The stator of a small servo motor is a 50 mm stack of this part, with twelve coils, one on each tooth; 800,000 are needed a year at the lowest cost that works. The stack sits in an aluminium housing with a 48 mm H7 bore, fitted hot at 180 °C, and must stay tight when the motor is warm. A 2 mm pin reaches in from the housing to 23.2 mm from the axis, at 90°, and sets the angle. The rotor is 27.2 mm across and has eight poles at up to 7000 rpm. A winding needle 1.2 mm thick must pass between the teeth. End insulators locate with 1.2 mm pegs at radius 22.3, at 0°, 180° and 270°.

At 7000 rpm eight poles give 467 Hz, so the iron must be in thin, insulated sheets. I stamp 0.5 mm M400-50A in a progressive die. Sheet of 0.35 mm would lose less, but needs 143 pieces a stack instead of 100.

The bore is 28 mm, for a gap of 0.4 mm to the rotor. The outside is 48.08 mm, so the housing shrinks on it with 0.08 mm, about half of which is left when the motor is hot. The teeth have parallel sides, 3.6 mm apart, so a coil lies flat along them. The slot mouths are 1.6 mm wide, for the needle, and the tips beside them hold the slot closure in.

The pin's notch and the three 1.3 mm peg holes lie behind teeth, where the tooth's root adds iron to the yoke.

The model, in CadQuery:

```python
"""Stator lamination."""

import math
import cadquery as cq

BREAK = 0.3
STATOR_BORE = 48
SHEET_T = 0.5
STATOR_SHRINK = 0.08  # the housing is shrunk on at 180 C; half of this is left when the motor is hot
STATOR_D, GAP_D, SLOTS = STATOR_BORE + STATOR_SHRINK, 28, 12
TOOTH_W, SLOT_FRONT, SLOT_FLOOR, SLOT_R = 3.6, 15, 21.3, 0.5  # the floor is square to each tooth
LANE = 1.6  # slot mouth and gap between two coils, for a winding needle 1.2 thick; the wire fills 67% of the room beside it
CLOCK_ANGLE, CLOCK_W, CLOCK_DEEP = 90, 2.1, 1  # notch for the stator pin
PEG_AT = 22.3
PEG_ANGLES = (0, 180, 270)
PEG_HOLE_D = 1.3


def slope(degrees):
    return math.tan(math.radians(degrees))


def polar(radius, degrees):
    return radius * math.cos(math.radians(degrees)), radius * math.sin(math.radians(degrees))


HALF_PITCH = 180 / SLOTS


def slot_half_width(x):
    """Of the slot that lies on the x axis, between parallel-sided teeth."""
    return x * slope(HALF_PITCH) - TOOTH_W / 2 / math.cos(math.radians(HALF_PITCH))


def slot_corners():
    """One slot on the x axis, without its mouth: front, back and the middle of its floor."""
    back = polar(SLOT_FLOOR, HALF_PITCH)[0] + polar(TOOTH_W / 2, HALF_PITCH)[1]
    half = [(x, -slot_half_width(x)) for x in (SLOT_FRONT, back)]
    return [*half, (SLOT_FLOOR / math.cos(math.radians(HALF_PITCH)), 0), *[(x, -y) for x, y in half[::-1]]]


def slot_outline():
    """With its mouth, from inside the bore."""
    mouth = [(GAP_D / 2 - 1, -LANE / 2), (SLOT_FRONT, -LANE / 2)]
    return [*mouth, *slot_corners(), *[(x, -y) for x, y in mouth[::-1]]]


def stator_plate(outer, inner):
    """Yoke and teeth; a tooth lies on the x axis."""
    slot = (
        cq.Workplane("XY")
        .polyline(slot_outline())
        .close()
        .extrude(SHEET_T)
        .edges("|Z")
        .filter(lambda e: abs(abs(e.Center().y) - LANE / 2) > 0.01)  # all but the mouth
        .fillet(SLOT_R)
        .val()
    )
    slots = (
        cq.Workplane("XY")
        .polarArray(0, HALF_PITCH, 360, SLOTS)
        .eachpoint(lambda loc: slot.moved(loc))
    )
    return cq.Workplane("XY").circle(outer / 2).circle(inner / 2).extrude(SHEET_T).cut(slots)


def clock_notch():
    return (
        cq.Workplane("XY")
        .box(2 * CLOCK_DEEP, CLOCK_W, SHEET_T, centered=(True, True, False))
        .edges("|Z")
        .fillet(BREAK)
        .translate((STATOR_D / 2, 0, 0))
        .rotate((0, 0, 0), (0, 0, 1), CLOCK_ANGLE)
    )


PEGS = [polar(PEG_AT, a) for a in PEG_ANGLES]

result = (
    stator_plate(STATOR_D, GAP_D)
    .cut(clock_notch())
    .faces(">Z")
    .workplane(origin=(0, 0, 0))
    .pushPoints(PEGS)
    .hole(PEG_HOLE_D)
)
```
